Pressure body of a single-acting air cylinder, 20 H9 bore, 10 bar. x runs forward from its back face, on the rod axis.

- Piston: rear face at x = 6 at rest, stroke 5.2 mm. Guide ring starts at 7.1, the seal's groove at 10.9. Air enters behind the ring; the seal crosses no hole. The front buffer on the piston, 19 mm across, lies at x = 24.2 to 27.2 at full stroke and bulges when it is squeezed.
- Rear buffer: x = 3 to 6, 13.3 mm across, 13.8 mm barb on its rear 0.8 mm.
- Cover: 21.96 mm across, x = 27.2 to 34.1, breathing at 29.5; a DIN 472 22 x 1 circlip holds it against 1.2 kN.
- On top: M5 fitting with 4 mm stud, and a 3.1 x 2 mm vent filter.
- Two M5 cap screws, 20 mm apart, 15 mm below the axis, heads behind the front face.
- Two 3.8 mm round switches slide in above the bore.

Room: 36 wide, 44 high, 42 long. Dust and coolant. 8,000 a year.

Two undercut switch slots in 8,000 bodies a year call for an extrusion: the die forms them at full length. 6063-T6 extrudes well, and anodising gives the bore a hard running face.

- Width is 2 x (10 + 4.5 + 1.5) = 32 mm: screw position, counterbore radius and wall.
- 8 mm above the bore hold 6 mm of M5 thread. The slots leave 3.5 mm to the bore.
- The port sits at x = 7. Its 2 mm drilling is at 6, so it opens behind the guide ring.
- The vent drilling opens into the 22 mm cover seat, clear of the seal. Its filter stops on the cone at the foot of the 3 mm hole.
- A 30° taper leads the seal from a 20.8 mm relief into the bore.
- In the floor, a 13 mm seat with a 14 x 1 mm undercut catches the buffer's barb.
- The circlip groove lies 1.8 mm behind the front face; 1.2 kN on the 33 mm² that the split circlip covers is 36 MPa.

The model, in CadQuery:

```python
"""Housing: the back face at x = 0, the base at z = 0; the rod axis runs at z = 21."""

import math
import cadquery as cq

BORE = 20
STROKE = 5
STROKE_OVER = 0.2  # the stroke holds within +1 / 0
TRAVEL = STROKE + STROKE_OVER
WIDTH = 32
LENGTH = 37
HEIGHT = 39  # at the crown
SIDE_HEIGHT = 36.5
CORNER_R = 0.3
AXIS_Z = 21
CROWN_R = ((WIDTH / 2) ** 2 + (HEIGHT - SIDE_HEIGHT) ** 2) / (2 * (HEIGHT - SIDE_HEIGHT))
SLOT_PITCH = 17  # two C-slots of 4 for 3.8 round proximity switches, square to the crown
SLOT_NECK, SLOT_NECK_DEPTH, SLOT_SHOULDER_ANGLE = 3.1, 2.8, 30
SLOT_WIDTH, SLOT_DEPTH = 4, 6
SLOT_EDGE_R = 0.15
SLOT_TILT = math.degrees(math.asin(SLOT_PITCH / 2 / CROWN_R))
MOUNT_D, MOUNT_PITCH, MOUNT_Z = 5.5, 20, 6  # for M5 screws, ISO 273 medium
MOUNT_HEAD_D, MOUNT_HEAD_DEPTH = 9, 5.7  # for ISO 4762 heads at the rod end
PORT_X = 7
PORT_D, PORT_PITCH, PORT_SINK_D = 5, 0.8, 5.2  # M5 air port
PORT_THREAD_DEPTH, PORT_DRILL_DEPTH = 6, 7.2  # for M5 push-in fittings with a stud 4 long
PORT_DRILL_D = PORT_D - PORT_PITCH
VENT_X, VENT_D = 29.5, 3
VENT_DEPTH = 5
DRILLING_D, DRILLING_DEPTH = 2, 9  # from port and vent to the inside
FEED_X = 6  # the port's drilling opens behind the guide ring
DRILL_POINT = 140
FLOOR_X = 4.8  # floor of the blind bore
PAD_SEAT_D, PAD_SEAT_DEPTH = 13, 1.8  # holds the rear buffer
PAD_GROOVE_D, PAD_GROOVE_WIDTH = 14, 1  # undercut at the foot of that seat, for the buffer's barb
SEAT_D = 22  # seat of the front cover; the vent opens into it, so the seal's lip touches no cross hole
RELIEF_D, RELIEF_DEPTH = 20.8, 2.3  # behind the seat: the front buffer bulges into it
LEAD_IN_ANGLE = 30  # eases the lip from the relief into the bore
MOUTH_CHAMFER = 0.3
GROOVE_D, GROOVE_WIDTH, GROOVE_EDGE = 23, 1.1, 1.8  # for a circlip DIN 472 22 x 1
MOUNT_HOLES = [(side * MOUNT_PITCH / 2, MOUNT_Z) for side in (-1, 1)]
GUIDE_WIDTH = 3
SEAL_GROOVE = 3
MAGNET_T = 2.5
BUFFER_T = 3
REAR_LAND, GUIDE_LAND, SEAL_LAND, FRONT_LAND = 1, 0.8, 1, 1.5
RING_PLAY = 0.1  # of guide ring and magnet along their grooves
GUIDE_Z = REAR_LAND
SEAL_Z = GUIDE_Z + GUIDE_WIDTH + RING_PLAY + GUIDE_LAND
MAGNET_Z = SEAL_Z + SEAL_GROOVE + SEAL_LAND
PISTON_LENGTH = MAGNET_Z + MAGNET_T + RING_PLAY + FRONT_LAND
COVER_END_PLAY = 0.2  # to the housing's shoulder, as room to seat the circlip; the spring keeps the cover against the circlip
PAD_X = FLOOR_X - PAD_SEAT_DEPTH
PISTON_X = PAD_X + BUFFER_T
COVER_X = PISTON_X + PISTON_LENGTH + BUFFER_T + TRAVEL
SEAT_DEPTH = LENGTH - COVER_X + COVER_END_PLAY


def tan(degrees):
    return math.tan(math.radians(degrees))


def housing_profile():
    """The extruded section, with the width along y and the height along z."""
    shoulder = SLOT_NECK_DEPTH + (SLOT_WIDTH - SLOT_NECK) / 2 * tan(SLOT_SHOULDER_ANGLE)
    centre = SLOT_DEPTH - SLOT_WIDTH / 2
    slot = (  # its mouth at the crown, its round bottom downward
        cq.Workplane("YZ", origin=(0, 0, HEIGHT))
        .moveTo(SLOT_NECK / 2, 1)
        .lineTo(SLOT_NECK / 2, -SLOT_NECK_DEPTH)
        .lineTo(SLOT_WIDTH / 2, -shoulder)
        .lineTo(SLOT_WIDTH / 2, -centre)
        .threePointArc((0, -SLOT_DEPTH), (-SLOT_WIDTH / 2, -centre))
        .lineTo(-SLOT_WIDTH / 2, -shoulder)
        .lineTo(-SLOT_NECK / 2, -SLOT_NECK_DEPTH)
        .lineTo(-SLOT_NECK / 2, 1)
        .close()
        .extrude(LENGTH)
        .edges("|X")
        .filter(lambda e: -shoulder - SLOT_EDGE_R < e.Center().z - HEIGHT < -SLOT_NECK_DEPTH + SLOT_EDGE_R)
        .fillet(SLOT_EDGE_R)
    )
    profile = (
        cq.Workplane("YZ")
        .moveTo(-WIDTH / 2, SIDE_HEIGHT)
        .lineTo(-WIDTH / 2, 0)
        .lineTo(WIDTH / 2, 0)
        .lineTo(WIDTH / 2, SIDE_HEIGHT)
        .threePointArc((0, HEIGHT), (-WIDTH / 2, SIDE_HEIGHT))
        .close()
        .extrude(LENGTH)
        .edges("|X")
        .fillet(CORNER_R)
    )
    crown_centre = HEIGHT - CROWN_R
    for tilt in (-SLOT_TILT, SLOT_TILT):
        profile = profile.cut(slot.rotate((0, 0, crown_centre), (1, 0, crown_centre), tilt))
    return profile.edges("|X").sort(lambda e: e.Center().z)[-4:].fillet(SLOT_EDGE_R)


# blind bore, buffer seat with its undercut, cover seat, relief with its lead-in, and circlip groove
seat_x = LENGTH - SEAT_DEPTH
relief_x = seat_x - RELIEF_DEPTH
groove_x = LENGTH - GROOVE_EDGE
bore = (
    cq.Workplane("XZ", origin=(0, 0, AXIS_Z))
    .polyline([
        (PAD_X, 0),
        (PAD_X, PAD_GROOVE_D / 2),
        (PAD_X + PAD_GROOVE_WIDTH, PAD_GROOVE_D / 2),
        (PAD_X + PAD_GROOVE_WIDTH, PAD_SEAT_D / 2),
        (FLOOR_X - MOUTH_CHAMFER, PAD_SEAT_D / 2),
        (FLOOR_X, PAD_SEAT_D / 2 + MOUTH_CHAMFER),
        (FLOOR_X, BORE / 2),
        (relief_x - (RELIEF_D - BORE) / 2 / tan(LEAD_IN_ANGLE), BORE / 2),
        (relief_x, RELIEF_D / 2),
        (seat_x, RELIEF_D / 2),
        (seat_x, SEAT_D / 2),
        (groove_x - GROOVE_WIDTH, SEAT_D / 2),
        (groove_x - GROOVE_WIDTH, GROOVE_D / 2),
        (groove_x, GROOVE_D / 2),
        (groove_x, SEAT_D / 2),
        (LENGTH - MOUTH_CHAMFER, SEAT_D / 2),
        (LENGTH, SEAT_D / 2 + MOUTH_CHAMFER),
        (LENGTH, 0),
    ])
    .close()
    .revolve(360, (0, 0), (1, 0))
)
vent = (
    cq.Workplane("XZ", origin=(VENT_X, 0, HEIGHT))
    .polyline([
        (0, 0),
        (VENT_D / 2, 0),
        (VENT_D / 2, -VENT_DEPTH),
        (0, -VENT_DEPTH - VENT_D / 2 / tan(DRILL_POINT / 2)),  # the drill's point
    ])
    .close()
    .revolve(360, (0, 0), (0, 1))
)

housing = (
    housing_profile()
    .cut(bore)
    .copyWorkplane(cq.Workplane("YZ", origin=(LENGTH, 0, 0)))
    .pushPoints(MOUNT_HOLES)
    .cboreHole(MOUNT_D, MOUNT_HEAD_D, MOUNT_HEAD_DEPTH)
)
housing = (
    housing.cut(vent)
    .copyWorkplane(cq.Workplane("XY", origin=(0, 0, HEIGHT)))
    .pushPoints([(PORT_X, 0)])
    .cskHole(PORT_D, PORT_SINK_D, 90, PORT_THREAD_DEPTH)
    .pushPoints([(PORT_X, 0)])
    .hole(PORT_DRILL_D, PORT_DRILL_DEPTH)
    .pushPoints([(FEED_X, 0), (VENT_X, 0)])
    .hole(DRILLING_D, DRILLING_DEPTH)
)

result = housing
```
